- Job: closes half the side of a six-sided oil tank that also serves as the frame of a refuse grab. Two identical pieces make one tank.
- Datum: the tank's vertical centre line.
- Floor and deck plates lie 550 mm apart. Both are hexagons 984 mm across flats with 72 mm corner radii, and close the tank below and above.
- Outside, each flat takes two upright lugs whose straight back edges stand 480 mm from the centre line. They are 25 mm thick, with outer faces 150 mm either side of the flat's middle.
- Inside, each flat takes two 20 mm ribs centred 35 mm either side of its middle, cut to suit the wall.
- Load: up to 206 kN per flat through its two lugs; 0.35 bar inside.
- Must stay oil-tight in a wet, dusty bunker.
- 120 a year.

The lugs want flat ground 480 mm from the centre, so the wall is folded, not rolled. I make it from 15 mm S355 plate, laser cut to about 1,620 × 550 mm and folded three times by 60°.

One piece for the whole hexagon would need six folds and would close round the brake's tool. Two halves avoid that and need only one drawing. Each half starts and ends in the middle of a flat, so the two upright seams are plain butt joints, clear of the bends, and 25 mm from the nearest rib.

The outside bend radius is 60 mm, concentric with the 72 mm corners of floor and deck. That leaves an even 12 mm ledge all round for the fillet weld.

Pressure bends a 485 mm flat at only about 18 MPa. The lugs' load, spread over two 550 mm welds, shears the plate at 206,000 / (2 × 550 × 15) = 12.5 MPa.

The part in build123d (millimetres):

```python
"""Tank wall."""

from math import copysign, cos, radians, sin, tan
from build123d import *

def polar(length, angle):
    return Vector(length * cos(radians(angle)), length * sin(radians(angle)))


class Run:
    """One face of a bent or rolled plate, seen edge on: straights (length) and arcs (radius, degrees to the left).
    The straight numbered base starts at the given place and heading. The metal lies to the left."""

    def __init__(self, at, heading, steps, base=0):
        self.steps, self.base, self.poses = steps, base, [(Vector(at), heading)]
        for step in steps[base:]:
            self.poses.append(self.advance(self.poses[-1], step, 1))
        for step in steps[:base][::-1]:
            self.poses.insert(0, self.advance(self.poses[0], step, -1))

    @staticmethod
    def advance(pose, step, share):
        point, heading = pose
        if not isinstance(step, tuple):
            return point + polar(step * share, heading), heading
        radius, turn = step
        inward = heading + copysign(90, turn)
        return point + polar(radius, inward) - polar(radius, inward + turn * share), heading + turn * share

    def point(self, index, share=0, offset=0):
        point, heading = self.advance(self.poses[index], self.steps[index], share)
        return point + polar(offset, heading + 90)

    def plane(self, index):
        """The face's plane where that step starts, for a run that is sketched on XZ."""
        point, heading = self.poses[index]
        return Plane(Pos(point.X, 0, point.Y) * Rot(0, -heading, 0))

    def edges(self, offset=0):
        return [Edge.make_three_point_arc(*(self.point(i, f, offset) for f in (0, 0.5, 1))) if isinstance(step, tuple)
                else Edge.make_line(self.point(i, 0, offset), self.point(i, 1, offset)) for i, step in enumerate(self.steps)]

    def section(self, thickness):
        ends = [Edge.make_line(self.point(i, f), self.point(i, f, thickness)) for i, f in ((0, 0), (len(self.steps) - 1, 1))]
        return Face(Wire(self.edges() + self.edges(thickness) + ends))

    def lengths(self, thickness, k=0.5):
        """Each step's length in the flat."""
        return [radians(abs(s[1])) * (s[0] - thickness * (s[1] > 0) + k * thickness) if isinstance(s, tuple) else s for s in self.steps]

    def along(self, distance, thickness, offset):
        """The point at that distance in the flat, offset from this face."""
        lengths, i = self.lengths(thickness), 0
        while i < len(lengths) - 1 and distance > lengths[i]:
            distance, i = distance - lengths[i], i + 1
        return self.point(i, distance / lengths[i], offset)


PITCH = 60
FLOOR_Z = 1165
FLOOR_T = 20
DECK_Z = 1735
TANK_Z = FLOOR_Z + FLOOR_T
TANK_H = DECK_Z - TANK_Z
TANK_APOTHEM = 480
TANK_T = 15
TANK_CORNER = 60
FACET = 2 * (TANK_APOTHEM - TANK_CORNER) * tan(radians(PITCH / 2))
TANK_WALL = Run((TANK_APOTHEM, 0), 90, [FACET / 2, *[(TANK_CORNER, PITCH), FACET] * 2, (TANK_CORNER, PITCH), FACET / 2])


def at(point):
    return Pos(point.X, 0, point.Y)


with BuildPart() as wall:
    with BuildSketch():
        add(TANK_WALL.section(TANK_T))
    extrude(amount=TANK_H, dir=(0, 0, 1))

result = wall.part
```
